In the drive of a leg exerciser, a short shaft carries a belt pulley at each end. This part holds the shaft's two bearings in a 10 mm plate.

Needs, measured from the plate's front face:
1. It sits in a 28 mm bore through the plate and is fixed from behind by three M4 screws on a 38 mm circle, with heads 7 mm across.
2. It takes two 608 bearings (8 x 22 x 7). Their outer faces lie at 0 and 26 mm, where the pulley spacers begin.
3. The shaft has an 11 mm collar between the bearings.
4. A belt pulls across the shaft with up to 210 N, 17.9 mm in front of the plate. A second one pulls with 70 N, 43.9 mm behind the plate's front face.
5. The bearings are pressed in, one from each end.
6. Dry indoor use; 600 a year.

The front belt overhangs its bearing's middle by 21.4 mm, and the bearings' middles are 19 apart. That bearing sees 210 x 40.4 / 19 = 446 N from it. The second belt overhangs the other bearing's middle by 21.4 mm too, and where it pulls the opposite way it adds 70 x 21.4 / 19 = 79 N. Together that is at most 525 N, which is light for a 608. What matters is that both seats are round and in line, so I turn the housing from 6061 and bore a seat from each end.

Each seat is 7 deep and 0.01 under 22, for a light press. Between them the bore narrows to 19, which gives each outer ring a 1.5 mm shoulder and clears the 11 mm collar. The wall round the seats is 3 mm.

A spigot 0.02 under 28 centres the housing in the plate. A flange 47 across and 5 thick bears on the plate's back. Its three 4.5 mm holes leave the screw heads 1.5 clear of the body and 1 inside the rim. Chamfers of 0.5 lead in the bearings and the spigot.

The model, in OpenSCAD:

```openscad
// Countershaft housing.

$fn = 96;

CLEAR_4 = 4.5;  // clearance hole
LEAD_IN = 0.5;
BEARING_PRESS = 0.01;
eps = 0.01;

BEARING_608 = [8, 12.5, 22, 7];
PLATE_T = 10;
HOUSE_D = 28;
HOUSE_L = 26;
HOUSE_FLANGE_D = 47;
HOUSE_FLANGE_T = 5;
HOUSE_PCD = 38;
HOUSE_WAIST = 19;

// (radius, z) corners
HOUSE_OUTSIDE = [
    [HOUSE_D / 2 - 0.01 - LEAD_IN, 0],
    [HOUSE_D / 2 - 0.01, LEAD_IN],
    [HOUSE_D / 2 - 0.01, PLATE_T],
    [HOUSE_FLANGE_D / 2, PLATE_T],
    [HOUSE_FLANGE_D / 2, PLATE_T + HOUSE_FLANGE_T],
    [HOUSE_D / 2, PLATE_T + HOUSE_FLANGE_T],
    [HOUSE_D / 2, HOUSE_L - LEAD_IN],
    [HOUSE_D / 2 - LEAD_IN, HOUSE_L]
];
HOUSE_SEAT = [
    [BEARING_608[2] / 2 + LEAD_IN, 0],
    [(BEARING_608[2] - BEARING_PRESS) / 2, LEAD_IN],
    [(BEARING_608[2] - BEARING_PRESS) / 2, BEARING_608[3]],
    [HOUSE_WAIST / 2, BEARING_608[3]]
];

module housing() {
    difference() {
        rotate_extrude()
            polygon(concat(
                HOUSE_OUTSIDE,
                [for (p = HOUSE_SEAT) [p[0], HOUSE_L - p[1]]],
                [for (i = [len(HOUSE_SEAT) - 1 : -1 : 0]) HOUSE_SEAT[i]]
            ));

        for (a = [90, 210, 330])
            rotate([0, 0, a])
                translate([HOUSE_PCD / 2, 0, PLATE_T - eps])
                    cylinder(d = CLEAR_4, h = HOUSE_FLANGE_T + 2 * eps);
    }
}

housing();
```
